Laboratory staff hold a small disposable syringe filter by this part, know its membrane by the part's red colour, and turn it with finger and thumb to 120 N mm. It surrounds a finished, leak-tight stack of two welded natural polypropylene halves, whose joined flanges are 15.5 mm across from z = −1.3 to z = 1.65; both discs must stay uncovered inside 11.2 mm, at z = −1.5 and z = 1.8, and the whole may be at most 20 mm across. It never touches the sample, but must back up the stack's weld against 82 N of axial parting force in use and 205 N in a burst test, and stay fixed through one unloaded steam cycle at 121 °C; 5,000,000 are needed a year.

A closed ring with 11.2 mm openings can't be sprung over 15.5 mm flanges, so it is injection moulded round the stack. Red polypropylene fuses to the natural halves, which passes on the turning load.

The section is a C, open inward. At 17.5 mm across, 120 N mm needs 7 N of friction at each finger, and the 5 mm width gives them a wall to hold. Its outer edges are rounded to 0.6 mm.

About 0.9 mm of wall remains outside the flange at the thinnest place, or 47 mm² round the ring. The burst load of 205 N pulls this at 4.4 MPa. The lips over the flanges are 1.15 mm thick at the front and 0.9 mm at the back; they also bend, so the burst test must prove them.

The wall has 1° of draft both ways from a seam near mid-width. The openings flare from 11.2 to 11.7 mm so that the steel over the windows draws.

CAD program (CadQuery, mm):

```python
"""Rim."""

from math import radians, tan
import cadquery as cq

DRAFT = tan(radians(1))
STEP_DRAFT = 0.05  # lean of each low step
WINDOW_D = 11.2
FLANGE_D = 15.5
FLANGE_EDGE_R = 0.2
STEP_FILLET = 0.15
JOINT_Z = 0.9  # where the flanges of the two halves meet
INLET_FLANGE_Z = 1.65
INLET_FACE_Z = 1.8
OUTLET_FLANGE_Z = -1.3
OUTLET_FACE_Z = -1.5
RIM_D = 17.5
RIM_FRONT_Z = 2.8
RIM_BACK_Z = -2.2
RIM_EDGE_R = 0.6
OPENING_D = 11.7
OPENING_EDGE_R = 0.25
SEAM_Z = -0.1
SEAM_STEP = 0.05
JOINT = (FLANGE_D / 2 - STEP_DRAFT, JOINT_Z)
INLET_EDGE = [
    (WINDOW_D / 2, INLET_FACE_Z),
    (WINDOW_D / 2 + STEP_DRAFT, INLET_FLANGE_Z + STEP_DRAFT),
    (FLANGE_D / 2, INLET_FLANGE_Z),
]
OUTLET_EDGE = [
    (WINDOW_D / 2, OUTLET_FACE_Z),
    (WINDOW_D / 2 + STEP_DRAFT, OUTLET_FLANGE_Z),
    (FLANGE_D / 2, OUTLET_FLANGE_Z),
]
RIM_OUTSIDE = [
    (OPENING_D / 2, RIM_BACK_Z),
    (RIM_D / 2 - (SEAM_Z - RIM_BACK_Z) * DRAFT, RIM_BACK_Z),
    (RIM_D / 2, SEAM_Z),
    (RIM_D / 2 - SEAM_STEP, SEAM_Z),
    (RIM_D / 2 - SEAM_STEP - (RIM_FRONT_Z - SEAM_Z) * DRAFT, RIM_FRONT_Z),
    (OPENING_D / 2, RIM_FRONT_Z),
]


def round_corners(section, radius, *points):
    """Rounds the vertices of a section at these (r, z)."""
    for r, z in points:
        section.vertices(cq.selectors.NearestToPointSelector((r, z, 0))).fillet(radius).reset()


def round_edge(section, edge):
    """Rounds the rim's inside where it follows the step and flange of a half."""
    round_corners(section, STEP_FILLET, edge[1])
    round_corners(section, FLANGE_EDGE_R, edge[2])


def round_rim(section, outside):
    """Rounds the edges of the rim's wall and of its openings."""
    round_corners(section, RIM_EDGE_R, outside[1], outside[-2])
    round_corners(section, OPENING_EDGE_R, outside[0], outside[-1])


# A C section round both flanges; it lies outside the weld, and stays dry
section = cq.Sketch().polygon(
    [*INLET_EDGE, JOINT, *reversed(OUTLET_EDGE), *RIM_OUTSIDE, INLET_EDGE[0]]
)
round_rim(section, RIM_OUTSIDE)
round_edge(section, INLET_EDGE)
round_edge(section, OUTLET_EDGE)

rim = cq.Workplane("XZ").placeSketch(section).revolve(360, (0, 0, 0), (0, 1, 0))

result = rim
```
